- Holds a proximity switch and the foot of a coil spring behind a hinged flap that feels for a pallet.
- Fixed to the outer face of a 10 mm steel lug. Datum: that face and the hinge axis. The lug's lower edge is 65 mm below the axis.
- Switch: 52 x 30 x 14 mm, from 34 to 86 mm out. Its back lies 20 mm behind the axis. M4 x 20 screws pass it 68 and 80 mm out, 50 mm below the axis.
- Spring: foot in the same plane, 22 mm out and 50 mm below. It is centred on the head of an M4 x 5 screw and pushes with up to 27 N.
- The pallet's side is 110 mm out; stay inside it.
- 60 a year.

Switch and spring share one plane and one height, so a flat strip standing out from the lug serves both. It is 88 mm long and 30 mm high, the same height as the switch. That puts its lower edge level with the lug's and its tip 22 mm inside the pallet's side.

The spring's 27 N hardly loads it. Thread decides the thickness: at 6 mm the 20 mm screws, after 14 mm of switch, end flush at the back. The 5 mm spring screw doesn't come through either. No nuts are needed.

S355 is laser-cut and the three holes are tapped M4. The short end is then welded to the lug, with the front face 20 mm behind the hinge axis.

CAD program (FreeCAD, mm):

```python
"""Switch bracket. x = 0 is the lug's outer face and z = 0 the height of the hinge axis; y = 0 is the middle of the thickness, 23 behind that axis, and the front face is y = -3."""

import FreeCAD as App
import Part
from FreeCAD import Vector


def grid(us, vs, centre=(0, 0)):
    return [(centre[0] + u, centre[1] + v) for u in us for v in vs]


HINGE_PEG = 50
SPRING_AT = (22, -HINGE_PEG)
FLAP_SWITCH_SCREWS = grid((68, 80), [-HINGE_PEG])


def make_switch_bracket():
    bracket = Part.makeBox(88, 6, 30, Vector(0, -3, SPRING_AT[1] - 15))
    holes = [
        Part.makeCylinder(4 / 2, 8, Vector(x, -4, z), Vector(0, 1, 0))
        for x, z in [SPRING_AT, *FLAP_SWITCH_SCREWS]
    ]
    return bracket.cut(holes)


result = make_switch_bracket()
Part.show(result)
```
